- Closes the back of a servomotor over its resolver, against dust and water jets (IP65).
- Datum: the rear face of the end casting it sits on, about 73 mm square. Sizes run rearward.
- A spigot of 62.96 mm diameter and 5 mm length, with an O-ring, stands out of that face.
- M3 threads in the face: 31.5 mm to each side, 15 mm above and below the axis.
- Four screw heads, 7 mm across and 4 mm high, stand on the face on a 75 mm diagonal circle.
- On the axis: the resolver, 36.8 mm across, ends at 12 mm; the turning shaft end reaches 14 mm. Nearer the rim, small screw heads on a 48 mm circle reach 3 mm.
- No load but handling.
- The motor's length is limited, so it should be shallow.
- 2,000 a year; other motors of this size can use the same part.

A shallow cap with thin walls and pockets would waste metal if milled, and sister motors share the cost of a die, so it is pressure die-cast in A380.

The shaft end reaches 14 mm, so the inside roof lies at 15 mm. With a 3 mm roof the cover is 18 mm deep.

The front face and a 63 mm bore, 6 mm deep, are machined; the O-ring seals on this bore, and a chamfer at its mouth leads the ring in. Behind it the round room stays as cast, with 1.5 degrees of draft.

The four tie-screw heads lie outside the spigot. Each corner is cored as a separate pocket, with a 1.7 mm wall toward the bore, so the heads have room and the seal ring stays whole.

The cover's own M3 screws sit in recesses 3 mm deep, so their heads end flush. The outside tapers by 1 degree, and its rear edges are rounded.

CAD program (CadQuery, mm):

```python
"""Rear cover."""

import math
import cadquery as cq

LEAD_IN = 0.5  # usual chamfer
DIE_DRAFT = 1.5  # degrees, die castings
CLEARANCE = {3: 3.4, 4: 4.5, 6: 6.6, 8: 9}
EDGE_R = 1.2
SPIGOT_L = 6
BODY, BODY_CORNER_D = 73, 92.5
SHIELD_DRAFT = 1
COVER_L = 18
COVER_WALL = 3
COVER_SPIGOT_D = 63
COVER_ROOM_D = 62.2
COVER_POCKET = (12, 18.8)
COVER_SCREW = 3
COVER_SCREW_GRID = (63, 30)
COVER_SINK_D = 6
COVER_SINK = COVER_WALL


def tan(degrees):
    return math.tan(math.radians(degrees))


def square_outline(workplane, side, corner_d):
    """A square with turned corners."""
    half, r = side / 2, corner_d / 2
    end = math.sqrt(r**2 - half**2)
    mid = r / math.sqrt(2)
    return (
        workplane.moveTo(half, -end)
        .lineTo(half, end)
        .threePointArc((mid, mid), (end, half))
        .lineTo(-end, half)
        .threePointArc((-mid, mid), (-half, end))
        .lineTo(-half, -end)
        .threePointArc((-mid, -mid), (-end, -half))
        .lineTo(end, -half)
        .threePointArc((mid, -mid), (half, -end))
        .close()
    )


def drafted_square(side, corner_d, height, draft):
    less = 2 * height * tan(draft)
    wide = square_outline(cq.Workplane("XY"), side, corner_d)
    return square_outline(wide.workplane(offset=height), side - less, corner_d - less).loft(ruled=True)


def cover_casting():
    depth = COVER_L - COVER_WALL
    casting = drafted_square(BODY, BODY_CORNER_D, COVER_L, SHIELD_DRAFT).faces(">Z").edges().fillet(EDGE_R)

    room = cq.Workplane("XY").circle(COVER_ROOM_D / 2).extrude(depth, taper=DIE_DRAFT)
    casting = casting.cut(room).edges(cq.selectors.NearestToPointSelector((0, 0, depth))).fillet(EDGE_R)

    # the corners are cored; the through-bolts' heads lie there
    x, y = COVER_POCKET
    limit = (BODY - 4) / 2
    pocket = (
        cq.Sketch()
        .push([((x + limit) / 2, (y + limit) / 2)])
        .rect(limit - x, limit - y)
        .reset()
        .circle((BODY_CORNER_D - 5) / 2, mode="i")
        .circle(COVER_SPIGOT_D / 2 + 1.7, mode="s")
        .reset()
        .vertices()
        .fillet(1.2)
        .reset()
    )
    cores = (
        cq.Workplane("XY", origin=(0, 0, -1))
        .placeSketch(pocket)
        .extrude(depth + 1, taper=DIE_DRAFT)
        .faces(">Z")
        .edges()
        .fillet(0.6)
        .mirror("YZ", union=True)
        .mirror("XZ", union=True)
    )
    casting = casting.cut(cores)

    screw_r = CLEARANCE[COVER_SCREW] / 2
    screw = (
        cq.Workplane("XZ")
        .polyline([
            (0, -1),
            (screw_r + (depth + 1) * tan(DIE_DRAFT), -1),
            (screw_r, depth),
            (COVER_SINK_D / 2, depth),
            (COVER_SINK_D / 2 + 0.1, COVER_L),
            (0, COVER_L),
        ])
        .close()
        .revolve(360, (0, 0, 0), (0, 1, 0))
        .val()
    )
    screws = cq.Workplane("XY").rarray(*COVER_SCREW_GRID, 2, 2).eachpoint(lambda loc: screw.moved(loc))
    return casting.cut(screws)


spigot = (
    cq.Workplane("XZ")
    .polyline([
        (0, 0),
        (COVER_SPIGOT_D / 2 + LEAD_IN, 0),
        (COVER_SPIGOT_D / 2, LEAD_IN),
        (COVER_SPIGOT_D / 2, SPIGOT_L),
        (0, SPIGOT_L),
    ])
    .close()
    .revolve(360, (0, 0, 0), (0, 1, 0))
)
cover = cover_casting().cut(spigot)

result = cover
```
